Design the bracket that ties a buoyant seabed instrument to a round anchor weight, 100 mm across, until a release link parts; 60 a year are needed and all are left in the sea. From the weight's axis, the link's 8 mm pin lies 10.5 mm outboard and 80 mm up, in two steel lugs 24 mm wide that are joined to this part with their outer faces 25 mm apart, and it pulls upward with 600 N, or 1,200 N in a hard landing. Two upright 14 mm noses on the float, 10.5 mm outboard and 127 mm apart, must be guided: their tips are 60 mm up and their 22 mm shoulders 77 mm up, they may sink 10 mm, shift inboard by 4.5 mm as the float shrinks, and must lift out freely, while the weight offers two flats 127 mm apart, each 50 mm wide along the weight, 48.5 mm from its axis, facing outboard and 10° upward, with M8 threads.

The noses fix the height. A guide must lie above their tips at 60 mm, and below their shoulders after a 10 mm sink, at 67 mm. A 5 mm plate from 61 to 66 mm fits with 1 mm to spare each way.

I cut it from S235 sheet by laser and bend two feet, 44 mm wide, down onto the flats, each with a 9 mm bolt hole. The notches are 16 mm wide, so a nose has 1 mm each side, and 1.5 mm outboard. They are open inboard, the way shrinkage moves the noses, so nothing wedges.

Between the notches the shelf is 38 mm deep and carries the lugs. Taken as a beam between the bolts, it has 600 × 53.5 / (38 × 5² / 6) = 203 MPa at 1,200 N. That is close to the 235 MPa yield and should be tested; normal load gives half. Zinc plating follows welding.

The part in build123d (millimetres):

```python
"""Keeper. A shelf over the weight: two feet are bolted down, two notches guide the float's noses, and the lugs that take the link are separate pieces, welded on between them."""

from math import cos, radians, sin, tan
from build123d import *

BASE_T = 12
WEIGHT_D = 100
WEIGHT_X = 237
WEIGHT_Z = BASE_T + WEIGHT_D / 2
MOUNT_PAIR = 127
MOUNT_R = 247.5
NOSE_D = 14
KEEPER_T = 5
KEEPER_SLANT = 10
KEEPER_FOOT = 44
KEEPER_TOE = 14
FLAT_R = 48.5
SHELF_Z = 123
SHELF_BACK = 224
SHELF_FRONT = 262
GUIDE_W, GUIDE_PLAY = NOSE_D + 2, 1.5
CLEAR = {3: 3.4, 4: 4.5, 5: 5.5, 6: 6.6, 8: 9, 10: 11}
SIDES = (1, -1)


def at(point, way):
    """The place at a point whose z axis points that way."""
    return Plane(origin=point, z_dir=way).location


def polar(r, angle):
    return r * cos(radians(angle)), r * sin(radians(angle))


def bores(places, d, depth):
    """Flat-bottomed holes, each sunk along -z of its place."""
    return [place * Pos(0, 0, -depth) * Solid.make_cylinder(d / 2, depth + 1) for place in places]


def bent_section(plane, line, t):
    """The section of a strip that is bent along a middle line, with an inside radius of one thickness."""
    with BuildSketch(plane) as section:
        with BuildLine():
            FilletPolyline(*line, radius=1.5 * t)
            offset(amount=t / 2, side=Side.LEFT, closed=True)
        make_face()
        with BuildLine():
            FilletPolyline(*line, radius=1.5 * t)
            offset(amount=t / 2, side=Side.RIGHT, closed=True)
        make_face()
    return section.sketch


KEEPER_WAY = Vector(cos(radians(KEEPER_SLANT)), 0, sin(radians(KEEPER_SLANT)))
KEEPER_SEATS = [at(KEEPER_WAY * FLAT_R + Vector(0, s * MOUNT_PAIR / 2), KEEPER_WAY) for s in SIDES]


def keeper_line():
    """The middle line (x, z) about the weight's axis, along the shelf and down a foot."""
    x, z = polar(FLAT_R + KEEPER_T / 2, KEEPER_SLANT)
    toe, shelf = polar(KEEPER_TOE, KEEPER_SLANT - 90), SHELF_Z + KEEPER_T / 2 - WEIGHT_Z
    return [(SHELF_BACK - WEIGHT_X, shelf), (x - (shelf - z) * tan(radians(KEEPER_SLANT)), shelf), (x + toe[0], z + toe[1])]


def guide_notches():
    """Measured from the shelf's back edge."""
    with BuildSketch() as notches:
        with GridLocations(0, MOUNT_PAIR, 1, 2):
            SlotOverall(2 * (MOUNT_R + NOSE_D / 2 + GUIDE_PLAY - SHELF_BACK), GUIDE_W)
    return notches.sketch


back = Pos(SHELF_BACK - WEIGHT_X, 0, SHELF_Z - WEIGHT_Z)
with BuildPart() as keeper:
    with Locations(back):
        Box(SHELF_FRONT - SHELF_BACK, MOUNT_PAIR, KEEPER_T, align=(Align.MIN, Align.CENTER, Align.MIN))
    for s in SIDES:
        extrude(bent_section(Plane.XZ.offset(s * MOUNT_PAIR / 2), keeper_line(), KEEPER_T), KEEPER_FOOT / 2, both=True)
    add(bores([seat * Pos(0, 0, KEEPER_T) for seat in KEEPER_SEATS], CLEAR[8], KEEPER_T + 1), mode=Mode.SUBTRACT)
    extrude(back * guide_notches(), KEEPER_T, mode=Mode.SUBTRACT)

result = keeper.part
```
